Wanted: an aimable water nozzle that pushes a pool cleaner along and helps it up walls.

- It turns in a spherical seat, 18.24 across, formed by a socket and a retainer. The datum is the seat's centre.
- Water comes from behind through a round port, 15.5 across at the seat.
- An O-ring, 17.5 inside × 1.5, lies 0.8 behind the centre. It must seal at every angle and hold the aim by friction.
- The owner aims it by hand, up to 45° off the socket's axis. The retainer's outer face is 3.4 ahead of the centre, and its opening there is 16.9 across.
- Supply at the seat: 1.4 bar, no more than 19 L/min. Push wanted: at least 4.5 N.
- Chlorinated water, some grit, sun.
- 100,000 a year.

1.4 bar gives √(2 × 140,000 / 1000) = 16.7 m/s. A 4.8 mm outlet then passes 18 L/min and pushes with 5 N, before losses. The nozzle lies on a radius of the ball, so the push goes through the ball's centre and doesn't turn it.

The ball is 18 across, 0.12 clear of its seat all round. The stem is about 7.1 across where it leaves the retainer, and it just reaches 45° before it touches the opening's edge. The inlet is 10 wide. At 45° its edge lies about 79° round from the back, still behind the O-ring at 85°, so the seal holds at full tilt.

The stem reaches 27 from the centre, enough to hold with two fingers. Acetal turns smoothly on rubber. The mould parts at the ball's equator, and one stepped pin forms the whole bore, wide at the inlet and narrow at the jet.

The model, in CadQuery:

```python
"""Thrust jet. A ball with a nozzle along z."""

import cadquery as cq

BALL_D = 18
THRUST_L = 27
THRUST_D = 4.8


def turned(points):
    """The profile (radius, height) revolved about z."""
    return cq.Workplane("XZ").polyline(points).close().revolve(360, (0, 0, 0), (0, 1, 0))


jet = (
    cq.Workplane("XY")
    .sphere(BALL_D / 2)
    .union(turned([(0, 0), (3.65, 0), (3.38, THRUST_L), (0, THRUST_L)]))
    .cut(turned([(0, -BALL_D), (5.1, -BALL_D), (4.9, 0.5), (THRUST_D / 2 + 0.2, 7), (THRUST_D / 2, THRUST_L), (0, THRUST_L)]))
)

result = jet
```
